A storage bench stands on a low plinth: two long rails, front and back, closed by a short board at each side. Design the short board.

- The rails are 16 mm thick and 57 mm high, with their inner faces 342 mm apart and their tops level with the underside of the chest floor. They rest on 3 mm glides, 60 mm below that floor.
- Each rail offers two 6 mm dowels, set 12 mm deep in it and standing 23 mm out, 12.5 and 44.5 mm below the top and 8 mm in from the board's outer face.
- From the floor above, a cam bolt comes down at mid-length, its head centred 24 mm below the joint. Two 6 mm dowels stand 23 mm down, 96 mm either side of it. All are 8 mm in from the outer face.
- The shop's cams are 15 mm across and 12.5 mm high.
- Worst load: a 1000 N sitter over this end.
- The outer face shows, and the floor gets mopped.
- Quantity: 12,000 a year.

Only the rails have glides, so this board hangs between them and must pass its load on through the dowels. If it took the whole 1000 N, each of the four would carry 250 N, or 250/(6 × 12) = 3.5 MPa where it enters a rail.

It is a 342 × 57 × 16 mm piece of painted MDF. Matching the rails' height keeps its lower edge 3 mm off the wet floor. Sawing, edge boring, one face bore and easing are all it needs before paint.

The cam goes in from the back, in a bore 12.7 mm deep, so 3.3 mm of board is left and the outer face stays whole. An 8 mm passage leads the bolt to it from the top edge. Dowel holes are 24 mm deep, 1 mm more than the dowels, so that the joints close. The outer face has its edges eased to 1.5 mm for the paint.

CAD program (CadQuery, mm):

```python
"""Plinth end, drawn lying flat: outer face up, top edge toward +Y, origin at the middle of the back face."""

import cadquery as cq

T = 16                              # painted MDF
EASE = 1.5                          # radius on the edges that show
CHEST_D = 366
PLINTH_H, PLINTH_IN, LEDGE = 60, 2, 12
GLIDE_H = 3
BASE_D = CHEST_D + LEDGE
PLINTH_D, PLINTH_BOARD = BASE_D - 2 * PLINTH_IN, PLINTH_H - GLIDE_H
CAM_D = 15
CAM_SET = 24
BORE_DEEP = 12.7
BOLT_HOLE = 8
DOWEL_D, DOWEL_L, DOWEL_IN = 6, 35, 12
DEEP = DOWEL_L - DOWEL_IN + 1
SYSTEM = 32                         # the boring machine's pitch, between the two dowels at each end
PLINTH_DOWEL_XS = (-96, 96)


def blank(length, width):
    """A rectangular board with eased edges."""
    return (
        cq.Workplane("XY")
        .box(length, width, T, centered=(True, True, False))
        .faces(">Z").edges().fillet(EASE)
    )


end = blank(PLINTH_D - 2 * T, PLINTH_BOARD)

for side in ("<X", ">X"):
    end = (
        end.faces(side).workplane(origin=(0, 0, T / 2))
        .pushPoints([(-SYSTEM / 2, 0), (SYSTEM / 2, 0)])
        .hole(DOWEL_D, DEEP)
    )

end = (
    end.faces(">Y").workplane(origin=(0, 0, T / 2))
    .pushPoints([(x, 0) for x in PLINTH_DOWEL_XS])
    .hole(DOWEL_D, DEEP)
    .faces("<Z").workplane(origin=(0, PLINTH_BOARD / 2 - CAM_SET, 0))
    .hole(CAM_D, BORE_DEEP)
    .faces(">Y").workplane(origin=(0, 0, T / 2))
    .hole(BOLT_HOLE, CAM_SET - 4)
)

result = end
```
